Each satellite antenna on our drone needs a conducting plane beneath it, as wide as the place allows. The plane also carries the antenna.

Datum is the antenna's axis. The antenna is a helix 27 mm in diameter, weighing 16 g, with two M2.5 threads in its base at 8 mm either side of the axis. Its coaxial lead leaves downward at the centre, through a 25 mm round opening in the roof, on the same axis. A plastic dome covers it, held by three 2.2 mm screws on a 21 mm radius, 120° apart, which come up through the roof and your part. An O-ring groove with an inner diameter of 49.4 mm surrounds the plane. The pocket in the roof can be up to 1.5 mm deep.

The place is dry once the dome is on. Quantity: 200 a year.

This is a flat conductor with six holes, so it is laser cut from 5052 aluminium sheet and tumbled. It stays bare, because an anodised skin would insulate it from the antenna's base.

The disc is 47 mm across. That leaves 1.2 mm between its edge and the O-ring groove, and 1.2 mm of metal outside the dome's screw holes. At 0.8 mm thick it carries a 16 g antenna easily and needs only a shallow pocket.

The three dome screws pass through 2.6 mm holes, so the dome clamps the disc to the roof and no extra fasteners are needed. Two 2.9 mm holes take the antenna's screws from below, and a 6 mm hole in the middle passes the lead.

The part in CadQuery (millimetres):

```python
"""Ground plane."""

import math
import cadquery as cq

CLEAR = {2: 2.4, 2.2: 2.6, 2.5: 2.9, 2.9: 3.4, 3: 3.4, 4: 4.3}  # clearance holes
RADOME_SCREW_R = 21
GROUND_D = 47
GROUND_T = 0.8
HELIX_SCREW_X = 8


def polar(r, *angles):
    return [(r * math.cos(math.radians(a)), r * math.sin(math.radians(a))) for a in angles]


RADOME_SCREWS = polar(RADOME_SCREW_R, 90, 210, 330)
HELIX_SCREWS = polar(HELIX_SCREW_X, 0, 180)

disc = (
    cq.Workplane("XY")
    .circle(GROUND_D / 2)
    .circle(6 / 2)
    .extrude(GROUND_T)
)
radome_holes = (
    cq.Workplane("XY")
    .pushPoints(RADOME_SCREWS)
    .circle(CLEAR[2.2] / 2)
    .extrude(GROUND_T)
)
helix_holes = (
    cq.Workplane("XY")
    .pushPoints(HELIX_SCREWS)
    .circle(CLEAR[2.5] / 2)
    .extrude(GROUND_T)
)

result = disc.cut(radome_holes).cut(helix_holes)
```
